This piece carries the motor of a small suction fan, closes the fan's housing and lets its air out upward. Heights are above the glass, radii from the fan's axis, and angles from the robot's long axis. The housing's wall, 38.8 mm inside and 40.2 outside in radius, ends at 56.8, as do four posts, 6 mm across at the tip, at a radius of 45.5 and at 20, 160, 200 and 340°; they take 2.9 mm screws. The motor is 36 mm across and weighs 63 g; its face must sit at 62, with a 10 mm pilot 1.8 long and three M3 holes at a radius of 12.5. Below turns a 71 mm impeller whose back is at 55.8 and whose hub, within a radius of 6.5, rises to 58.5, with the shaft's collar to 59.8. It runs at 24,000 rpm, and the motor sheds about 10 W. The damp exhaust needs 280 mm², within 55° of the robot's long axis at both ends. 60,000 a year.

A motor that sheds 10 W sits directly on this plate, and the impeller under it has 1 mm of room. That calls for a plastic that stays stiff when warm: PA6 with 30% glass, moulded.

The plate is 1.8 mm thick and rises in a cone to the motor's seat at 62. The cone stiffens it and leaves room for the hub; the seat's underside, at 60.2, clears the hub by 1.7 mm. A 10.1 mm hole centres the motor on its pilot.

Four ears carry sockets of 6.3 mm that slip 1.2 mm over the housing's posts. They, and not the loose screws, keep the impeller central in its housing.

The air leaves at the rim, so the outlets are there: twelve curved slots between radii of 34.4 and 38.4 mm, each 10.5° long, 320 mm² in all. They lie in two groups around the long axis and leave the plate whole beside the ears.

The part in CadQuery (millimetres):

```python
"""Fan top."""

import math
import cadquery as cq

CLEAR = 3.2
BOSS_D = 6.2
FAN_R = 40.3
FAN_TOP_Z = 56.8
FAN_MOTOR_Z = 62
FAN_WALL = 1.8
FAN_POST_R, FAN_POST_ANGLES = 45.5, (20, 160, 200, 340)
OUTLET_R, OUTLET_ANGLES, OUTLET_SPAN = (34.4, 38.4), (-47, -34, -6.5, 6.5, 34, 47), 10.5  # slots for the exhaust, repeated at the robot's other end
FAN_MOTOR_D = 36
FAN_SCREW_R = 12.5
FAN_PILOT = 10
ENDS = 0, 180  # the robot is point-symmetric


def cos(angle):
    return math.cos(math.radians(angle))


def polar(radius, angle):
    return radius * cos(angle), radius * cos(angle - 90)


def turned(profile, arc=360):
    """A profile of (radius, level), revolved about Z."""
    return cq.Workplane("XZ").polyline(profile).close().revolve(arc, (0, 0), (0, 1))


FAN_POSTS = [polar(FAN_POST_R, a) for a in FAN_POST_ANGLES]

top, seat, foot = FAN_TOP_Z + FAN_WALL, FAN_MOTOR_D / 2 + 0.5, FAN_MOTOR_D / 2 + 4
plate = turned([
    (FAN_PILOT / 2 + 0.05, FAN_MOTOR_Z), (FAN_PILOT / 2 + 0.05, FAN_MOTOR_Z - FAN_WALL), (seat - 0.8, FAN_MOTOR_Z - FAN_WALL), (foot - 0.8, FAN_TOP_Z),
    (FAN_R, FAN_TOP_Z), (FAN_R, top), (foot, top), (seat, FAN_MOTOR_Z),
])

tab = (
    cq.Workplane("XY", origin=(FAN_POST_R - 3, 0, FAN_TOP_Z))
    .slot2D(6 + BOSS_D + 2.4, BOSS_D + 2.4)
    .extrude(FAN_WALL)
)
for a in FAN_POST_ANGLES:
    plate = plate.union(tab.rotate((0, 0, 0), (0, 0, 1), a))

# sockets on the housing's posts
sockets = (
    cq.Workplane("XY", origin=(0, 0, FAN_TOP_Z - 1.2))
    .pushPoints(FAN_POSTS)
    .circle((BOSS_D + 2.1) / 2)
    .circle((BOSS_D + 0.1) / 2)
    .extrude(1.2)
)
plate = plate.union(sockets)

inner, outer = OUTLET_R
slot = turned([(inner, FAN_TOP_Z), (outer, FAN_TOP_Z), (outer, top), (inner, top)], OUTLET_SPAN)
for a in OUTLET_ANGLES:
    for end in ENDS:
        plate = plate.cut(slot.rotate((0, 0, 0), (0, 0, 1), end + a - OUTLET_SPAN / 2))

post_holes = cq.Workplane("XY").pushPoints(FAN_POSTS).circle(CLEAR / 2).extrude(FAN_MOTOR_Z + 1)
screw_holes = cq.Workplane("XY").polarArray(FAN_SCREW_R, 0, 360, 3).circle(CLEAR / 2).extrude(FAN_MOTOR_Z + 1)
plate = plate.cut(post_holes).cut(screw_holes)

result = plate
```
